Two sheet-steel jaws of a small cloth clip turn on this pin. The outer pair of ears measures 12.0 mm over its outside and 11.0 mm inside; the inner pair, 10.4 mm over its outside, must swing freely between them. All four holes are 2.7 mm, in line, and the ears have a radius of 2.8 mm round them. Between the ears a torsion spring's coil, 3.1 mm inside, surrounds the pin.

The pin carries up to 30 N sideways, when the clip holds thick cloth and the reel is tugged, and the jaws rock through 20° at each opening. It goes in last, from one side, through jaws and spring together, and must never work out. Nothing may stand more than 1.5 mm beyond the ears on either side. Indoor wear, against clothing. One per clip, 20,000 a year.

The load is trivial: 30 N shared by two sections of 4.9 mm² is about 3 MPa. Fit and fixing decide the pin.

It is 2.5 mm thick, which gives 0.2 mm of play in the holes and leaves the coil free round it. One end has a head 4 mm across and 0.8 mm high, made in a single blow. The other end is plain, so the pin slides through ears and coil, and is then spun over to a second head, also 4 mm across and 0.6 mm high. Both heads cover the 2.7 mm holes and have rounded edges, since they rub on cloth.

C10C cold-heading steel is soft enough to be spun without cracking. It is nickel plated. A solid pin is heavier than a hollow one, but it is simple to head.

The heads sit on the outer ears only. The inner pair has 0.3 mm a side, which also allows for ears that give a little when the tail is set.

The part in FreeCAD (millimetres):

```python
"""Pivot pin."""

import FreeCAD as App
import Part
from FreeCAD import Vector

RUN = 0.3
JAW_T = 0.5
JAW_W = 8.4
JAW_R = 0.5
PIN_D = 2.5
PIN_HEAD_D = 4
PIN_HEAD_H = 0.8
LEVER_EARS = JAW_W + 2 * (JAW_R + JAW_T)  # over the ears
BASE_EARS = LEVER_EARS + 2 * (RUN + JAW_T)
RIVET_SET_H = 0.6

r, head, half = PIN_D / 2, PIN_HEAD_D / 2, BASE_EARS / 2


def edges_at(shape, z):
    return [e for e in shape.Edges if all(abs(v.Z - z) < 1e-6 for v in e.Vertexes)]


rivet = Part.makeCylinder(head, RIVET_SET_H, Vector(0, 0, -half - RIVET_SET_H))
rivet = rivet.makeFillet(0.4, edges_at(rivet, -half - RIVET_SET_H))

shank = Part.makeCylinder(r, BASE_EARS, Vector(0, 0, -half))

cap = Part.makeCylinder(head, PIN_HEAD_H, Vector(0, 0, half))
cap = cap.makeFillet(0.5, edges_at(cap, half + PIN_HEAD_H))

result = shank.multiFuse([rivet, cap]).removeSplitter()
Part.show(result)
```
